- Holds the fixed end of a 16 mm ball screw, and surrounds its coupling.
- Datum: x from the servo face, y from the centreline, z from the axis's underside; screw on z 42.
- Motor plate ends at x 10: bore 50, M4 screws at y ±17, z 15.5 and 68.5.
- Bearing pair, 28 outside, x 63.5 to 79.5; a retainer clamps it by M4 at y ±15, z 27 and 57. A 23 x 3 seal lies behind.
- Coupling, 30 across, x 13.5 to 48.5; its clamp screws are reached from above. The screw's lock nut, 21 across, turns behind it at x 50.5 to 58.5.
- Channel seats z 24, shoulder y −45.5, M5 at y ±38, x 56 and 71; trough y ±27, floor z 6.
- Plugs and leads need the space beside it up to x 40, beyond y ±34. From there the leads run back past the feet, at x 68 on y 48.5 to 55.5, z 37.
- Cover on z 73.5: M4 at x 69, y ±22.5. Two M4 buffers at y ±26, z 60.
- Thrust 720 N, peak 2.2 kN. 600 a year.

Thrust has to pass from the bearings into the channel without tilting the screw. One block does it: extruded in 6061-T6, since most of its outline is constant, then milled and bored where it locates.

The bearing seat is 28 mm across and 14.5 deep. The 16 mm pair stands 1.5 proud, so the retainer clamps the rings and not the housing. A 23 mm seat behind takes the seal and leaves a 2.5 mm step for the outer ring.

At the other end a 49.95 mm spigot, 4 mm long, centres the motor plate. A 44 mm chamber surrounds the coupling, and a slot 27 mm wide in the roof lets a key reach both clamp screws.

Feet 7 mm thick stand on the channel's seats, one edge against the shoulder. They begin at x 46, which frees the sides for plugs and leads. A keel down to z 10 gives the lower plate screws metal to hold in.

The model, in build123d:

```python
"""Motor housing."""

import math
from typing import NamedTuple
from build123d import *

WIDTH = 136
HEIGHT = 76
AXIS = 42  # height of the screw
PLATE_T = 10
SEAT = 24
COVER_T = 2.5
COVER_SCREW_X = 69
COVER_SCREW_Y = 22.5
PILOT = 50
HOUSING_SCREW = (17, 26.5)  # y, and z from the screw; set in to clear the servo's holes
HOUSING_END, HOUSING_HALF, KEEL_HALF, KEEL_Z = 78, 32, 24, 10
SPIGOT_L, CHAMBER_D, CHAMBER_END, THROAT_D = 4, 44, 58, 22
HATCH = (12.5, 48, 27, 5.5)  # over the coupling: x from, x to, width, radius
FOOT_T, FOOT_START, FOOT_SCREW_X = 7, 46, (56, 71)
RETAINER_PITCH = 30
PROUD = 1.5
SEAL_SEAT = 3.5
SEAL_LEAD_IN = 0.3
BUFFER_AT = (26, 60)
RAIL_Y = 38
RUNNING = 0.05
CUT_R = 8.5


class Guide(NamedTuple):
    """Profile rail and ball block, low series."""
    rail_w: float
    rail_h: float
    screw: float
    sink: float
    height: float
    gap: float
    width: float
    body: float
    length: float
    steel: float
    pitch: tuple
    thread: float
    deep: float


class Spindle(NamedTuple):
    """Rolled ball screw with machined ends and flanged nut, and its bearings (bore, outside, width)."""
    d: float
    nut_d: float
    nut_l: float
    flange_d: float
    flats: float
    pcd: float
    bolt: float
    angles: tuple
    fixed: tuple
    idle: tuple
    drive_d: float
    groove: tuple
    collar_d: float
    seal_d: float
    ball: float
    port: tuple  # the nipple's angle on the flange, and how far its head is turned up


GUIDE = Guide(15, 12.5, 4, 5.3, 24, 4.5, 34, 34, 57, 40, (26, 26), 4, 6)  # size 15
SPINDLE = Spindle(16, 28, 57, 48, 40, 38, 5, (45, 135, 225, 315), (12, 28, 8), (10, 26, 8), 10, (9.6, 1.1), 17, 23, 3.175, (10, 10))  # 7001 and 6000
Z_SPINDLE = Spindle(12, 24, 40, 40, 30, 32, 4, (0, 45, 135, 180), (10, 26, 8), (8, 22, 7), 8, (7.6, 0.9), 15, 21, 2.5, (22.5, 5))  # 7000 and 608
HALF = WIDTH / 2
ROOF = HEIGHT - COVER_T
KERB = RAIL_Y + GUIDE.rail_w / 2
SEAT_L, Z_SEAT_L = (2 * s.fixed[2] - PROUD for s in (SPINDLE, Z_SPINDLE))
X = Vector(1, 0, 0)
Z = Vector(0, 0, 1)
SIDES = (-1, 1)
LOW = (Align.CENTER, Align.CENTER, Align.MIN)
PITCH = {3: 0.5, 4: 0.7, 5: 0.8, 6: 1}
CORE = {3: 2.5, 4: 3.3, 5: 4.2, 6: 5}
CLEARANCE = {3: 3.4, 4: 4.5, 5: 5.5, 6: 6.6}
HEAD_SEAT = {4: 8, 5: 10, 6: 11}
CONE = math.tan(math.radians(31)) / 2  # a 118 degree point, for each mm of diameter
LEAD_IN = 0.5


class Holes(NamedTuple):
    """A pattern of like holes. way points out of the face on which their mouths lie."""
    name: str
    kind: str
    d: float
    depth: float
    way: Vector
    points: list
    through: bool = True
    seat: tuple = (0, 0)  # counterbore: diameter, depth
    sink: float = 0  # countersink

    @property
    def drill(self):
        return CORE[self.d] if self.kind == "tap" else round(self.d) - 0.2 if self.kind == "ream" else self.d

    @property
    def drilled(self):
        return self.depth + (3 * PITCH[self.d] if self.kind == "tap" else 1)

    def places(self, up=0.0):
        """At the faces on which screw heads bear, or so far above them."""
        return [Plane(origin=Vector(p) + self.way * (up - self.seat[1]), z_dir=self.way).location for p in self.points]


def tapped(name, size, depth, way, points, through=False):
    return Holes(name, "tap", size, depth, way, points, through)


def plain(name, size, depth, way, points, sunk=0, seat=None, countersunk=False):
    return Holes(name, "drill", CLEARANCE[size], depth, way, points, True, (seat or HEAD_SEAT[size], sunk) if sunk else (0, 0), round(2.24 * size, 1) * countersunk)


def hole_shape(holes):
    r, core = holes.d / 2, holes.drill / 2
    if holes.seat[0]:
        mouth = [(holes.seat[0] / 2, holes.seat[1]), (holes.seat[0] / 2, 0), (r, 0)]
    else:
        flare = holes.sink / 2 - r if holes.sink else LEAD_IN * (holes.kind == "ream")
        mouth = [(r + flare, 0), (r, -flare)] if flare else [(r, 0)]
    if holes.through:
        end = [(r, holes.seat[1] - holes.depth - 1), (0, holes.seat[1] - holes.depth - 1)]
    else:
        end = [(r, -holes.depth), (core, -holes.depth), (core, -holes.drilled), (0, -holes.drilled - holes.drill * CONE)]
    with BuildPart() as shape:
        with BuildSketch(Plane.XZ):
            Polygon((0, holes.seat[1]), *mouth, *end, align=None)
        revolve(axis=Axis.Z)
    return shape.part


def drill(*patterns):
    for holes in patterns:
        shape = hole_shape(holes)
        with Locations(*holes.places()):
            add(shape, mode=Mode.SUBTRACT)


def bore(x, z, d, depth, way, lead_in=LEAD_IN):
    """A bore on the screw's axis, from the face at x."""
    with Locations(Plane(origin=(x, 0, z), z_dir=-way)):
        Cylinder(d / 2, depth, align=LOW, mode=Mode.SUBTRACT)
        if lead_in:
            Cone(d / 2 + lead_in, d / 2, lead_in, align=LOW, mode=Mode.SUBTRACT)


def both(x, y, z):
    return [(x, side * y, z) for side in SIDES]


def housing_points(x):
    return [p for side in SIDES for p in both(x, HOUSING_SCREW[0], AXIS + side * HOUSING_SCREW[1])]


def retainer_points(x):
    return [p for side in SIDES for p in both(x, RETAINER_PITCH / 2, AXIS + side * RETAINER_PITCH / 2)]


HOUSING_HOLES = {
    "plate": tapped("motor plate", 4, 12, -X, housing_points(PLATE_T)),
    "retainer": tapped("retainer", 4, 11, X, retainer_points(HOUSING_END)),
    "buffer": tapped("buffers", 4, 7, X, both(HOUSING_END, *BUFFER_AT)),
    "feet": plain("feet", 5, FOOT_T, Z, [p for x in FOOT_SCREW_X for p in both(x, RAIL_Y, SEAT + FOOT_T)]),
    "cover": tapped("cover", 4, 7, Z, both(COVER_SCREW_X, COVER_SCREW_Y, ROOF)),
}


def outline(corners):
    """A polygon; a third number rounds its corner."""
    with BuildSketch() as sketch:
        Polygon(*[c[:2] for c in corners], align=None)
        for radius in sorted({c[2] for c in corners if len(c) > 2}):
            spots = [c[:2] for c in corners if c[2:] == (radius,)]
            fillet([v for v in sketch.vertices() if any(math.dist((v.X, v.Y), s) < 1e-6 for s in spots)], radius)
    return sketch.sketch


def mirrored(half, other=None):
    """other: the half at -y, if it differs."""
    return outline([*half, *[(-c[0], *c[1:]) for c in reversed(other or half)]])


def eased(y, z, skin):
    """The lead-in on the lower outer corner of two milled faces."""
    return [(y - LEAD_IN - skin, z - skin), (y + skin, z + LEAD_IN + skin)]


def box_corners(a0, a1, b0, b1, radius):
    return [(a0, b0, radius), (a1, b0, radius), (a1, b1, radius), (a0, b1, radius)]


def disc(z, d):
    return Pos(0, z) * Circle(d / 2, mode=Mode.PRIVATE)


def housing_section(skin=0.0):
    side = [(KEEL_HALF, KEEL_Z, 3), (KEEL_HALF, SEAT + 1), (KEEL_HALF + 2, SEAT + 1), (KEEL_HALF + 2, SEAT - skin), *eased(KERB, SEAT, skin), (KERB + skin, SEAT + FOOT_T),
            (HOUSING_HALF, SEAT + FOOT_T), (HOUSING_HALF, ROOF + skin)]
    return mirrored(side) - disc(AXIS, THROAT_D)


def bar(section, start, end):
    """A section drawn out along x."""
    extrude(Plane.YZ.offset(start) * section, amount=end - start, dir=X)


def hatch_section():
    return outline(box_corners(HATCH[0], HATCH[1], -HATCH[2] / 2, HATCH[2] / 2, HATCH[3]))


def foot_cut(side):
    return outline([(0, side * HOUSING_HALF), (FOOT_START, side * HOUSING_HALF, CUT_R), (FOOT_START, side * HALF), (0, side * HALF)])


def thrust_seats(x, z, spindle, depth, way, diameter=None, lead_in=LEAD_IN):
    """A seat for the thrust pair, and behind it one for a seal."""
    bore(x, z, diameter or spindle.fixed[1], depth, way, lead_in)
    bore(x - way.X * depth, z, spindle.seal_d, SEAL_SEAT, way, SEAL_LEAD_IN)


section, hatch, cuts = housing_section(), hatch_section(), [foot_cut(side) for side in SIDES]
nose = PLATE_T - SPIGOT_L
with BuildPart() as part:
    bar(section, PLATE_T, HOUSING_END)
    with BuildSketch(Plane.YZ.offset(nose)):
        with Locations((0, AXIS)):
            Circle((PILOT - RUNNING) / 2)
    extrude(amount=SPIGOT_L)
    chamfer(part.edges().group_by(Axis.X)[0], LEAD_IN)
    bore(nose, AXIS, CHAMBER_D, CHAMBER_END - nose, -X, lead_in=0)
    thrust_seats(HOUSING_END, AXIS, SPINDLE, SEAT_L, X)
    extrude(Plane.XY.offset(AXIS) * hatch, amount=HEIGHT, dir=Z, mode=Mode.SUBTRACT)
    for cut in cuts:
        extrude(cut, amount=HEIGHT, dir=Z, mode=Mode.SUBTRACT)
    drill(*HOUSING_HOLES.values())

result = part.part
```
